A cable outlet block stands against the round cup of an outdoor aircraft instrument. Leads cross the joint, and rain must stay out of it.
- Cup: 35 mm outside radius. The block's hollow face has a 36 mm radius about the same axis, so the joint is 1 mm wide.
- The block's face is 23 mm wide and runs from the flange's top to 23.5 mm above it.
- A 10 mm lead hole through cup and block is centred 16 mm above the flange.
- The block's screws pull it down onto the flange, not against the cup, so the seal may push back only lightly.
- Three 1.1 mm leads pass through.
- Make 1,000 a year.

Because the screws pull at right angles to this joint, a solid rubber sheet could push the block away instead of closing. Closed-cell nitrile sponge yields under a light force and soaks up hardly any water. It is 1.5 mm thick and is squeezed to 1 mm, a third of its thickness.

The piece is cut flat on a steel-rule die and takes the cup's curve when fitted. It fills the whole face, 23 mm wide and 23.5 mm high.

Its hole is 8 mm, against 10 mm in cup and block. So it can sit up to 1 mm out of place and still cover the edge of both holes, while the three leads pass with room. The narrowest web, above the hole, is 3.5 mm, enough to cut and handle.

The model, in FreeCAD:

```python
"""Block gasket, drawn curved round the cup and not yet squeezed. Heights count from the flange's underside, 5.5 mm below its top."""

from math import asin, cos, degrees, radians, sin
import FreeCAD as App
import Part
from FreeCAD import Vector

FLANGE_T = 5.5
CUP_D = 70
CUP_TOP = 31.8
COVER_H = 7
COVER_T = 3.5
GASKET_T = 1.5
COVER_GAP = 1.2
OUTLET_Z = 21.5
LEAD_HOLE = 10
BLOCK_NECK = 23
COVER_ROOM = 0.5


def polar(r, angle):
    return Vector(r * cos(radians(angle)), r * sin(radians(angle)), 0)


COVER_Z = CUP_TOP + COVER_GAP
SKIRT_Z = COVER_Z + COVER_T - COVER_H
NECK_TOP = SKIRT_Z - COVER_ROOM


def sector(r0, r1, start, end):
    middle = (start + end) / 2
    edges = [
        Part.LineSegment(polar(r0, start), polar(r1, start)).toShape(),
        Part.Arc(polar(r1, start), polar(r1, middle), polar(r1, end)).toShape(),
        Part.LineSegment(polar(r1, end), polar(r0, end)).toShape(),
        Part.Arc(polar(r0, end), polar(r0, middle), polar(r0, start)).toShape(),
    ]
    return Part.Face(Part.Wire(edges))


BLOCK_GASKET_HALF = degrees(asin(BLOCK_NECK / 2 / (CUP_D / 2 + GASKET_T)))

profile = sector(
    CUP_D / 2,
    CUP_D / 2 + GASKET_T,
    -BLOCK_GASKET_HALF,
    BLOCK_GASKET_HALF,
)
profile.translate(Vector(0, 0, FLANGE_T))
gasket = profile.extrude(Vector(0, 0, NECK_TOP - FLANGE_T))

lead_bore = Part.makeCylinder(
    (LEAD_HOLE - 2) / 2, CUP_D, Vector(0, 0, OUTLET_Z), Vector(1, 0, 0)
)

result = gasket.cut(lead_bore)
Part.show(result)
```
